- Front of a hand-held plug that enters a car's SAE J1772 inlet. It holds and insulates five contacts, at 240 V and 48 A.
- Sizes in mm, from the handle's front face and the nose's axis.
- Plug, by the standard: shell 43.8 outside, 35.2 inside, 33.5 long; key below, 4 wide, reaching 24.8.
- Pins: two of 3.6, 6.8 up and 7.85 to each side; one of 2.8, 10.6 down; two of 1.5, 5.6 down and 10.65 to each side.
- Contacts enter from behind, 7 across (the small pair 4), with O-rings of 7.5 and 4.5. They end 28, 30 and 24 ahead of the face.
- Handle: front wall 2.5 thick, opening 44.1, with a slot 4.2 wide below for the key; inside, 25 to each side and 22.5 below. A latch passes 28 above the axis.
- A contact retainer lies 5.5 behind the face.
- Load: 100 N across the handle, 210 behind the face.
- Rain, 40 °C. 4,000 a year.

Shell, key and pin places are the standard's. What remains is to insulate the contacts and to hold the nose in the handle.

I mould it in one piece from flame-retardant, glass-filled PBT, which insulates well when damp. Each contact has its own tube, with walls of about 1.2 to 1.6 mm. The tubes run 4 mm past the power contacts and narrow to 4.2 mm there, so the pin enters but a finger doesn't. At the back each bore flares by 0.3 mm, so that the O-rings go in uncut.

A 3 mm flange sits behind the handle's front wall. A tug across the handle levers on it with about 100 × 210 / 45 = 470 N, and a hand's weight bears on its upper edge. So the flange rises to 26.5 mm there, 4.4 beyond the opening, and stops short of the latch. Its strength is to be tested.

Two pegs on the back locate the retainer.

The model, in build123d:

```python
"""Plug nose. The contact carrier: shell, key and five tubes to SAE J1772, on a flange that the handle traps.
x (u) runs back into the handle from its front face, y (v) points up and z across."""

import math
from collections import namedtuple
from build123d import *

UP = (Align.CENTER, Align.CENTER, Align.MIN)
DOWN = (Align.CENTER, Align.CENTER, Align.MAX)
DRAFT, SKIN_DRAFT, RING_DRAFT = 0.5, 1, 3  # ribs and bores, faces that show, shoulders of half-round pieces
LEAN, SKIN_LEAN, RING_LEAN = (math.tan(math.radians(a)) for a in (DRAFT, SKIN_DRAFT, RING_DRAFT))
ROOT_R, SLIP = 0.6, 0.1  # inside corners of the small mouldings, and the play of their pegs and pins
LEAD_CORES = [(6.2, (1, -3.2)), (6.2, (1, 3.2)), (4.7, (-3.9, 0)), (2, (-3.3, 3.5))]  # diameter and place of both lines, earth and pilot
NOSE_D, NOSE_BORE, NOSE_L = 43.8, 35.2, 33.5  # SAE J1772 connector
KEY_W, KEY_V = 4, 24.8
Contact = namedtuple("Contact", "places pin tube tip depth fingers slit groove width wire land barrel crimp core")
CONTACTS = {  # places (v, z), pins and tubes to SAE J1772
    "power": Contact([(6.8, -7.85), (6.8, 7.85)], pin=3.6, tube=10.1, tip=-28, depth=25, fingers=5.6, slit=23, groove=5.3, width=1.1, wire=0.5, land=7, barrel=6.4, crimp=4.3, core=LEAD_CORES[0][0]),
    "earth": Contact([(-10.6, 0)], pin=2.8, tube=9.2, tip=-30, depth=27, fingers=5.6, slit=25, groove=5.3, width=1.1, wire=0.5, land=7, barrel=5.4, crimp=3.6, core=LEAD_CORES[2][0]),
    "signal": Contact([(-5.6, -10.65), (-5.6, 10.65)], pin=1.5, tube=6.8, tip=-24, depth=14, fingers=3.2, slit=19, groove=2.9, width=0.8, wire=0.3, land=4, barrel=2.8, crimp=1.4, core=LEAD_CORES[3][0]),
}
SEAL_LEAD, SEAL_LEAD_L = 0.3, 1  # each bore flares at the back by so much over this length, to lead its O-ring in, ISO 3601-2
TUBE_TIP = -32
SHELL_WALL, CARRIER_T = 2.5, 3
CARRIER = (22.1, 24.3)  # half axes of the retainer, and of the nose's flange below the axis
BROW, BROW_V = 33, 26.5  # above the axis the flange follows the handle's inside up to the latch, and takes a hand's weight on the grip
RETAINER_U = SHELL_WALL + CARRIER_T
RETAINER_PEGS, RETAINER_PEG = [(3, -20.5), (3, 20.5)], 3


def across(u):
    """The plane square to the x axis at u; its own x and y are v and z."""
    return Plane.YZ.offset(u)


def faces_in(part, plane):
    """The flat faces of a part that lie in this plane."""
    return part.faces().filter_by(plane).filter_by(lambda face: abs(plane.to_local_coords(face.center()).Z) < 0.01)


def face_in(part, plane):
    return faces_in(part, plane).sort_by(SortBy.AREA)[-1]


def contact_bores():
    """The rooms of the five contacts, each with a mouth for its pin."""
    with BuildPart() as bores:
        for c in CONTACTS.values():
            with Locations(across(RETAINER_U)), Locations(c.places):
                depth, r = RETAINER_U - c.tip + 0.5, c.land / 2 + 0.1
                Cone(r - depth * LEAN, r, depth, align=DOWN)
                fillet(faces_in(bores, across(RETAINER_U - depth)).edges(), ROOT_R / 2)
                Cone(r - SEAL_LEAD_L * LEAN, r + SEAL_LEAD, SEAL_LEAD_L, align=DOWN)
                Cone(c.pin / 2 + 0.3, c.pin / 2 + 0.7, RETAINER_U - TUBE_TIP, align=DOWN)
    return bores.part


length, floor = NOSE_L + SHELL_WALL, across(SHELL_WALL)
with BuildPart() as nose:
    with Locations(floor):
        Cone(NOSE_D / 2 + 0.1 - length * LEAN, NOSE_D / 2 + 0.1, length, align=DOWN)
    chamfer(nose.edges().group_by(Axis.X)[0], 0.8)
    with BuildSketch(floor.reverse()):
        Rectangle(KEY_V, KEY_W, align=(Align.MAX, Align.CENTER))
    extrude(amount=length - 1, taper=DRAFT)
    with BuildSketch(across(-NOSE_L)):
        Circle(NOSE_BORE / 2 + 0.2)
    extrude(amount=length, taper=DRAFT, mode=Mode.SUBTRACT)
    with BuildSketch(floor):
        for reach, keep in ((CARRIER[0], Keep.BOTTOM), (BROW, Keep.TOP)):
            add(split(Ellipse(reach, CARRIER[1], mode=Mode.PRIVATE), Plane.YZ, keep, mode=Mode.PRIVATE))
        split(bisect_by=across(BROW_V), keep=Keep.BOTTOM)
    extrude(amount=CARRIER_T)
    with Locations(across(RETAINER_U)), Locations(RETAINER_PEGS):
        Cylinder((RETAINER_PEG - SLIP) / 2, CARRIER_T - 0.2, align=UP)
    for c in CONTACTS.values():
        with Locations(floor), Locations(c.places):
            Cone(c.tube / 2 - 0.16, c.tube / 2 + 0.16, SHELL_WALL - TUBE_TIP, align=DOWN)
    fillet(face_in(nose, floor).edges(), ROOT_R)
    add(contact_bores(), mode=Mode.SUBTRACT)

result = nose.part
```
